A wafer pod is located on its seat by three pins, each in a 90° groove in the pod's base. Design the pin; 60 a year are needed.

- Seat: an aluminium plate 15 mm thick with reamed 8 mm holes. Heights are from its upper face.
- The groove's two flanks would meet 14.45 mm above the plate.
- The coupling standard fixes a pin 12 mm across, bearing on the flanks at 45° with a curve of 15 mm radius.
- A full pod weighs 9 kg. Set down crookedly, it may rest on one pin for a moment.
- The pod is set down by hand several times an hour and slides into place.
- The pin must not turn, loosen or shed particles, and nothing may stand out under the plate.

The standard settles the curve, and the seat settles the foot. What remains is the height, the fixing and the material.

The 15 mm curve starts at the 12 mm cylinder, 7.95 mm up, and ends in a small flat at 13 mm. It touches the flanks about 3.9 mm from the axis and 10.6 mm up, where it slopes at 45°. The tip stays 1.45 mm under the groove's apex, so the flanks carry the pod.

The shank is 8.04 mm across and 12 mm long. It is pressed into the reamed hole, with a taper to start it, and ends 3 mm inside the plate. The head's underside lands on the plate and sets the height.

Stainless 303 turns to a smooth curve and needs no plating that pods could wear off. The shank is turned first and then holds the pin while the head is turned.

CAD program (build123d, mm):

```python
"""Coupling pin. Load port pin: its shoulder of radius 15 bears at 45 degrees in the pod's groove."""

from build123d import *

PRESS = 0.02
PIN_D = 12
PIN_H = 13
PIN_SHANK = 8
XZ = Plane.XZ

with BuildPart() as part:
    shank = PIN_SHANK / 2 + PRESS
    with BuildSketch(XZ):
        with BuildLine():
            Polyline((0.75, PIN_H), (0, PIN_H), (0, -12), (3.5, -12), (shank, -10.5), (shank, 0), (PIN_D / 2, 0), (PIN_D / 2, 7.95))
            RadiusArc((0.75, PIN_H), (PIN_D / 2, 7.95), 15)
        make_face()
    revolve(axis=Axis.Z)

result = part.part
```
